- Level cover over the electrics at either side of a desktop robot's central slide. One design should serve left and right.
- Datum: machine centre line x = 0, finished top z = 0, middle of the length y = 0.
- Inner support: flange from x = 50 to 62, its top at z = -1.5, with M3 threads at x = 56.5, y = ±70 and ±210.
- Outer support: ledge from x = 195 to 201 at the same level, against a side wall at x = 201.
- Front and rear panels stand 488 mm apart. At x = 180, z = -10, the rear panel is tied on by an M3 screw; at the front, the right cover takes an M4 earth terminal. Below z = -3 the front panel is open to the rear, which leaves room for the terminal's screw head.
- A moving plate passes 2 mm above the top, out to x = 70.
- Load: 150 N from a hand. Glue is wiped off with alcohol.
- It slides in from the rear. 800 a year.

Bare stainless sheet suits this cover: it can be wiped clean, and the earth terminal needs no paint removed. It is laser-cut from 1.52 mm sheet, which comes level with the side walls.

Between its supports the sheet spans 133 mm. Treated as a long plate, it sinks about 0.7 mm under 150 N at the middle.

A lip 16 mm deep is bent down at each end. It stiffens the free edge and gives the panel and earth lead a face to screw to. The lips run from x = 66 to 191.7, so they pass between flange and ledge. Reliefs 1.6 mm wide free the ends of each bend.

Both lips have the same 4.2 mm hole, which takes either an M3 clinch nut or an M4 screw. The part is therefore the same from front and rear, and turned round it fits the other side. At 487.6 mm long it slides in with 0.4 mm to spare.

CAD program (CadQuery, mm):

```python
"""Deck."""

import cadquery as cq

CLINCH = {3: (4.2, 6.3, 1.5), 4: (5.4, 7.9, 2)}  # hole, body, height
CLINCH_HOLE = CLINCH[3][0]
SHEET = 1.52
BASE_X = 225
BASE_REAR = 545
DECK = 130
NOSE_REAR = 57
SIDE_W = 24
SIDE_L = BASE_REAR - NOSE_REAR
DECK_IN, DECK_OUT, DECK_L, DECK_LIP = 51, BASE_X - SIDE_W - 0.3, SIDE_L - 0.4, 16
DECK_SCREW_X, DECK_SCREW_Y, DECK_TIE = 56.5, (-210, -70, 70, 210), (180, DECK - 10)
BOTH = (-1, 1)


def folded(x0, x1, length, height, t):
    """Sheet with both ends turned down, bent at an inside radius of one thickness."""
    base = cq.Workplane("XY", origin=(x0, 0, -height))
    low = (False, True, False)
    outer = base.box(x1 - x0, length, height, centered=low).edges("|X and >Z").fillet(2 * t)
    inner = base.box(x1 - x0, length - 2 * t, height - t, centered=low).edges("|X and >Z").fillet(t)
    return outer.cut(inner)


lip_in, lip_out = DECK_IN + 15, DECK_OUT - 9

deck = cq.Workplane("XY", origin=(DECK_IN, 0, -SHEET)).box(
    DECK_OUT - DECK_IN, DECK_L, SHEET, centered=(False, True, False)
)

# bend reliefs
reliefs = (
    cq.Workplane("XY")
    .pushPoints([((lip_in + lip_out) / 2, s * (DECK_L / 2 - 2)) for s in BOTH])
    .rect(lip_out - lip_in + 2 * 1.6, 4)
    .extrude(-SHEET)
)
deck = deck.cut(reliefs).union(folded(lip_in, lip_out, DECK_L, DECK_LIP, SHEET))

screws = (
    cq.Workplane("XY")
    .pushPoints([(DECK_SCREW_X, y) for y in DECK_SCREW_Y])
    .circle(3.8 / 2)
    .extrude(-SHEET)
)
ties = (
    cq.Workplane("XZ", origin=(DECK_TIE[0], 0, DECK_TIE[1] - DECK))
    .circle(CLINCH_HOLE / 2)
    .extrude(DECK_L / 2, both=True)
)

result = deck.cut(screws).cut(ties)
```
